When our DC breaker opens, the arc has to leave the moving contact and travel to the back of a stack of steel plates. Design the conductor that leads it there; 40,000 a year.

Coordinates are x forward from the rail, y up, in mm, centred across the pole. The open contact's horn comes nearest at (27.4, 16.6). The plates stand upright from y -0.3 down to -17.8; the rearmost has its back at x 4.8. An insulating wall lies behind at x 2.6. A live bimetal passes overhead, underside at y 19.4, from x 13.5 forward. The runner is fed from a copper strip, 7 wide, whose underside slopes at 45° from (4.9, 13.1) to (11.9, 20); it must be joined there. It carries current only while the arc burns, up to 500 V.

The arc's foot must find one unbroken path from horn to plates, so the runner is a single bent strip. Its front end stops about 1 mm from the open horn, near enough for the arc to jump across. It runs back at y 17, leaving 1.8 mm to the bimetal above, turns down and ends as an upright leg 1 mm behind the last plate.

Between the two straights it slopes at 45° and lies flat against the feeding strip's underside. That flat is the brazing face, so no lug or screw is needed. The upright leg bears on the insulating wall and reaches down to y -13, most of the plates' height.

Copper, 7 × 1.2 mm, spreads the heat of the arc's foot. It is blanked and formed with 1.2 mm inside bends, one thickness, and silver plated.

The model, in OpenSCAD:

```openscad
// Arc runner. It takes the arc from the open arm's horn, 1 away, and leads it under the bimetal to the back of the chute.

$fn = 96;

STRIP_W = 7;
THICK_T = 1.2;
RUNNER_PATH = [[26.3, 17], [8 + THICK_T * sqrt(2), 17], [3.2, 12.2 - THICK_T * sqrt(2)], [3.2, -13]];  // it lies on the line strip's slope

function unit(v) = v / norm(v);
function left(v) = [-v[1], v[0]];
function turn(v, a) = [v[0] * cos(a) - v[1] * sin(a), v[0] * sin(a) + v[1] * cos(a)];

// Arc at corner p between directions u and v, at distance d to the left of a centre line of radius r.
function bend(p, u, v, r, d) =
    let (
        a = atan2(cross(u, v), u * v),
        side = sign(a) * r,
        centre = p - u * r * tan(abs(a) / 2) + side * left(u),
        steps = ceil($fn * abs(a) / 360)
    )
    [for (k = [0:steps]) centre + (d - side) * left(turn(u, a * k / steps))];

// The path with its bends, moved by d to the left.
function edge(path, r, d) =
    let (
        last = len(path) - 1,
        dirs = [for (i = [0:last - 1]) unit(path[i + 1] - path[i])]
    )
    concat(
        [path[0] + d * left(dirs[0])],
        [for (i = [1:last - 1]) each bend(path[i], dirs[i - 1], dirs[i], r, d)],
        [path[last] + d * left(dirs[last - 1])]
    );

// Strip of thickness t, bent along its centre line with inside radius r.
module strip(path, t, r, z0, z1) {
    a = edge(path, r + t / 2, t / 2);
    b = edge(path, r + t / 2, -t / 2);
    translate([0, 0, z0])
        linear_extrude(z1 - z0)
            polygon(concat(a, [for (i = [len(b) - 1:-1:0]) b[i]]));
}

strip(RUNNER_PATH, THICK_T, THICK_T, -STRIP_W / 2, STRIP_W / 2);
```
